- Carries a thermistor through the wall of a floating buoy, to read the sea to 0.005 °C while the hull may be 10 °C warmer.
- Datum: the wall's outer face.
- Wall: ABS, 4 mm thick, hole 16 mm; flat for 42 mm outside and 61 mm inside. It creeps if clamped hard.
- Thermistor: 3 mm across, 8 mm long, on fine leads spliced to a 3 mm cable that leaves inward.
- Room: 21 mm outward, because flat ground lies beyond; 30 mm inward.
- Foam cap on the wall's inner face: shuts washer, nut and neck off from the hull's warm air. Its hollow is 38 mm across and ends 16 mm inward of the datum; the cable leaves through its lid.
- Seawater to 2 m, and knocks in handling.
- It must come out for calibration without damage to the wall.
- 200 a year.

Accuracy decides the outer end. The thermistor must sit in the water, not in the wall, so the tip is 6 mm across and 14 mm long with a 3.2 mm bore. The sensor's near end is 5 mm beyond the head, and 1 mm of steel closes the tip. 316 stainless resists the sea and conducts poorly for a metal, which helps against the warm hull.

I turn it from hexagon bar, so the 32 mm head needs no milled flats. Its corners fit the wall's flat. An O-ring 20 x 3 lies in a groove 2.3 mm deep, squeezed 23%.

A shoulder 15.8 mm across and 4 mm high fills the hole. A washer seats on it, so a nut on the M12 x 1.5 neck clamps steel and not ABS. At 15 N m the pull is 6.3 kN, or about 100 MPa in the neck round its 5 mm cable bore. The neck ends 15 mm inward of the datum.

The part in FreeCAD (millimetres):

```python
"""Probe sheath. The sealing face is z = 0; the tip points to -z."""

import math

import FreeCAD as App
import Part
from FreeCAD import Vector

LEAD_IN = 0.5
SEAT_T = 4
PORT_PLAY = 0.2
PROBE_HOLE_D = 16
PROBE_SEAL_BORE = 20
PORT_GROOVE_W, PORT_GROOVE_H = 4, 2.3  # face groove for a 3 mm O-ring, squeezed 23%
PROBE_D = 12
PROBE_NECK_L = 15
PROBE_SHOULDER_D = PROBE_HOLE_D - PORT_PLAY
PROBE_AF, PROBE_HEX_H = 32, 5
SHEATH_D, SHEATH_L, SHEATH_BORE, SHEATH_TIP, NECK_BORE = 6, 14, 3.2, 1, 5
THERMISTOR_Z = SHEATH_TIP - SHEATH_L - PROBE_HEX_H


def band(bore, width, height):
    """A ring of oblong section, standing on z = 0."""
    return washer(bore, bore + 2 * width, height)


def washer(bore, outside, thickness):
    ring = Part.makeCylinder(outside / 2, thickness)
    return ring.cut(Part.makeCylinder(bore / 2, thickness))


def chamfer_at(shape, z, size):
    """Chamfer the edges that lie at height z."""
    return shape.makeChamfer(size, [e for e in shape.Edges if abs(e.CenterOfMass.z - z) < 1e-6])


tip, groove = -PROBE_HEX_H - SHEATH_L, band(PROBE_SEAL_BORE, PORT_GROOVE_W, PORT_GROOVE_H)

corner_r = PROBE_AF / 2 / math.cos(math.radians(30))
corners = [
    Vector(corner_r * math.cos(math.radians(60 * i)), corner_r * math.sin(math.radians(60 * i)), 0)
    for i in range(6)
]
hexagon = Part.Face(Part.makePolygon(corners + corners[:1]))
sheath = hexagon.extrude(Vector(0, 0, -PROBE_HEX_H))
sheath = sheath.cut(groove.translated(Vector(0, 0, -PORT_GROOVE_H)))

shoulder = chamfer_at(Part.makeCylinder(PROBE_SHOULDER_D / 2, SEAT_T), SEAT_T, LEAD_IN / 2)
neck = chamfer_at(Part.makeCylinder(PROBE_D / 2, PROBE_NECK_L), PROBE_NECK_L, 1)
tube = chamfer_at(Part.makeCylinder(SHEATH_D / 2, -tip, Vector(0, 0, tip)), tip, LEAD_IN)
sheath = sheath.multiFuse([shoulder, neck, tube]).removeSplitter()

sheath = sheath.cut(Part.makeCylinder(NECK_BORE / 2, PROBE_NECK_L))
sheath = sheath.cut(Part.makeCylinder(SHEATH_BORE / 2, -THERMISTOR_Z, Vector(0, 0, THERMISTOR_Z)))

result = sheath.removeSplitter()
Part.show(result)
```
